Two screw spindles in a submarine's ballast drive move lengthwise side by side, and this part keeps them from turning and carries their free ends. It hangs under a 2 mm aluminium deck. Below the deck's underside there are 24 mm of height, and 220 mm of length between gear guards. Each spindle ends in a brass block, 18 mm wide, 16 mm high and 20 mm long, centred 13 mm to its side of the midline and 13 mm below the deck. At each end of its outer side a ramp, 5 mm long and 3 mm deep, leads the switches' rollers on. One block's middle travels from 90.5 mm on one side of the deck's centre to 84.5 mm on the other; the second mirrors it. A spindle's torque peaks at 1.6 N m, at 2.5 mm/s. Four microswitches, 19.8 x 10.2 x 6.4 mm with M2 holes 9.5 mm apart, must hang here too, their rollers touching the blocks' outer sides near both ends of travel. Five a year.

Brass blocks slide slowly under load and without regular greasing, which suits acetal. At this number I mill it from bar.

The body is 216 mm long, 54 mm wide and 21.2 mm high. Two grooves, 18.3 mm wide and 16.7 mm deep, open downward. Each block has 0.3 mm of side play and stands with its full 16 mm of height between its walls. They take the torque as a couple: 1.6 N m over about 10 mm is 160 N a side, or a few MPa at most on the acetal. Since the force is a couple, the spindle isn't pushed sideways.

With the grooves alone, nothing would hold up the free ends: a spindle reaches up to 227 mm beyond its nut's thread and would hang by it. So an acetal strip, 2 mm thick, 36 mm wide and as long as the body, lies under the middle wall on five countersunk M2 screws. The blocks reach 21 mm below the deck; a 20 mm body would leave them 1 mm in the strip's way, while at 21.2 mm the strip catches them after 0.2 mm. The whole takes 23.2 mm of the 24 mm. The strip is a piece of its own, since the cutter needs the grooves open below; the program builds both pieces, and its result is the body. The blocks enter the grooves from the ends.

At the top, flanges 8 mm thick widen the part to 80 mm. The switches hang under them on M2 screws. A disc cutter opens four windows, 5 mm high, in the outer walls, so the rollers reach the blocks.

Four M3 threads, 13 mm deep, enter the 7.7 mm middle wall from the top, and screws through the deck hold the guide.

The model, in CadQuery:

```python
"""Spindle guide, a body and a strip. The body's lower face lies on z = 0 and its top, z = 21.2, against the deck's underside; x runs along the spindles from the deck's centre.
DECK_Z and TANK are measured from the hull's axis. Each striker, the brass block on a spindle's end, slides between two walls, which take the spindle's torque as a couple and hold its free end sideways; the strip under the body carries that end."""

import math

import cadquery as cq

FRONT_SEAM, AFT_SEAM = 365, 1250
RING_L = 76
RACK_L = AFT_SEAM - FRONT_SEAM - 2 * RING_L
DECK_Z = 33
GUIDE, GUIDE_PLAY, GUIDE_SCREWS, GUIDE_THREAD_L = (216, 80, 21.2), 0.3, [(x, 0) for x in (-90, -30, 30, 90)], 13
STRIP, STRIP_SCREWS, STRIP_THREAD_L = (GUIDE[0], 36, 2), [(x, 0) for x in (-102, -60, 0, 60, 102)], 7  # it catches the strikers 0.2 below their place; its screws stand clear of the deck's
GUIDE_BODY_W, GUIDE_FLANGE_T = 54, 8  # the end switches hang under its two flanges
WINDOW_D, WINDOW_H, WINDOW_Y, WINDOW_AHEAD = 25, 5, 31.5, 3  # a disc cutter opens the grooves' outer walls for the switches' levers
TANK = (12, 20)
STROKE = 175
CAP_TO = 16
PISTON_L = 26
SPINDLE_L = 260
SPINDLE_IN_PISTON = 16
SPINDLE_Z = CAP_TO + PISTON_L - SPINDLE_IN_PISTON
STRIKER_W, STRIKER_H, STRIKER_L, STRIKER_OFF = 18, 16, 20, 1  # it sits outboard on its spindle, so that a released roller stays clear of the thread
STRIKER_RAMP_L = 5
STRIKER_DWELL = 0.5
STRIKER_Z = SPINDLE_Z + SPINDLE_L - STRIKER_L
STRIKER_TRAVEL = [STRIKER_Z + STRIKER_L / 2 + s - RACK_L / 2 for s in (0, STROKE)]  # from the deck's centre
SWITCH_CASE = (19.8, 10.2, 6.4)
SWITCH_HOLES = [(-4.75, 0), (4.75, 0)]
SWITCH_HINGE = (-8.6, 7.6)
SWITCH_LEVER = (16, 3.4)
SWITCH_ROLLER = 4.8
SWITCH_REST = 12.5
SWITCH_SWING = 9
UP = (True, True, False)
GUIDE_GROOVE = (STRIKER_W + GUIDE_PLAY, GUIDE[2] - (DECK_Z - TANK[1] - STRIKER_H / 2) + 0.5)  # width, depth
GROOVE_Y = TANK[0] + STRIKER_OFF
PRESSED = math.radians(SWITCH_REST - SWITCH_SWING)
PRESSED_ROLLER = cq.Vector(
    SWITCH_HINGE[0] + SWITCH_LEVER[0] * math.cos(PRESSED) - SWITCH_LEVER[1] * math.sin(PRESSED),
    SWITCH_HINGE[1] + SWITCH_LEVER[0] * math.sin(PRESSED) + SWITCH_LEVER[1] * math.cos(PRESSED),
)
SWITCH_Y, SWITCH_Z = GROOVE_Y + STRIKER_W / 2 + SWITCH_ROLLER / 2 + PRESSED_ROLLER.y, GUIDE[2] - GUIDE_FLANGE_T - SWITCH_CASE[2] / 2
SWITCH_OVERHANG = STRIKER_L / 2 - STRIKER_RAMP_L - STRIKER_DWELL - PRESSED_ROLLER.x
END_SWITCHES = {f"{tank} {state}": (side * (x + way * SWITCH_OVERHANG), side, side * way)
                for tank, side in (("front", 1), ("aft", -1)) for state, x, way in zip(("empty", "full"), STRIKER_TRAVEL, (-1, 1))}
SWITCH_SCREWS = [(x + u, side * SWITCH_Y) for x, side, _ in END_SWITCHES.values() for u, _ in SWITCH_HOLES]
WINDOWS = [(x + way * WINDOW_AHEAD, side * WINDOW_Y) for x, side, way in END_SWITCHES.values()]

flanges = cq.Workplane("XY", origin=(0, 0, GUIDE[2] - GUIDE_FLANGE_T)).box(*GUIDE[:2], GUIDE_FLANGE_T, centered=UP)
grooves = cq.Workplane("XY").pushPoints([(0, -GROOVE_Y), (0, GROOVE_Y)]).box(GUIDE[0], *GUIDE_GROOVE, centered=UP)
windows = (
    cq.Workplane("XY", origin=(0, 0, SWITCH_Z))
    .pushPoints(WINDOWS)
    .circle(WINDOW_D / 2)
    .extrude(WINDOW_H / 2, both=True)
)

guide = (
    cq.Workplane("XY")
    .box(GUIDE[0], GUIDE_BODY_W, GUIDE[2], centered=UP)
    .union(flanges)
    .cut(grooves)
    .cut(windows)
    .faces(">Z").workplane(origin=(0, 0, GUIDE[2]))
    .pushPoints(SWITCH_SCREWS).hole(2, GUIDE_FLANGE_T)  # M2
    .faces(">Z").workplane(origin=(0, 0, GUIDE[2]))
    .pushPoints(GUIDE_SCREWS).hole(3, GUIDE_THREAD_L)  # M3
    .faces("<Z").workplane(origin=(0, 0, 0))
    .pushPoints(STRIP_SCREWS).hole(2, STRIP_THREAD_L)  # M2
)

strip = (
    cq.Workplane("XY", origin=(0, 0, -STRIP[2]))
    .box(*STRIP, centered=UP)
    .faces("<Z").workplane(origin=(0, 0, -STRIP[2]))
    .pushPoints(STRIP_SCREWS).cskHole(2.4, 4.2, 90)  # countersunk, so that no head stands out below
)

result = guide  # the body; the strip is a piece of its own, made from strip
```
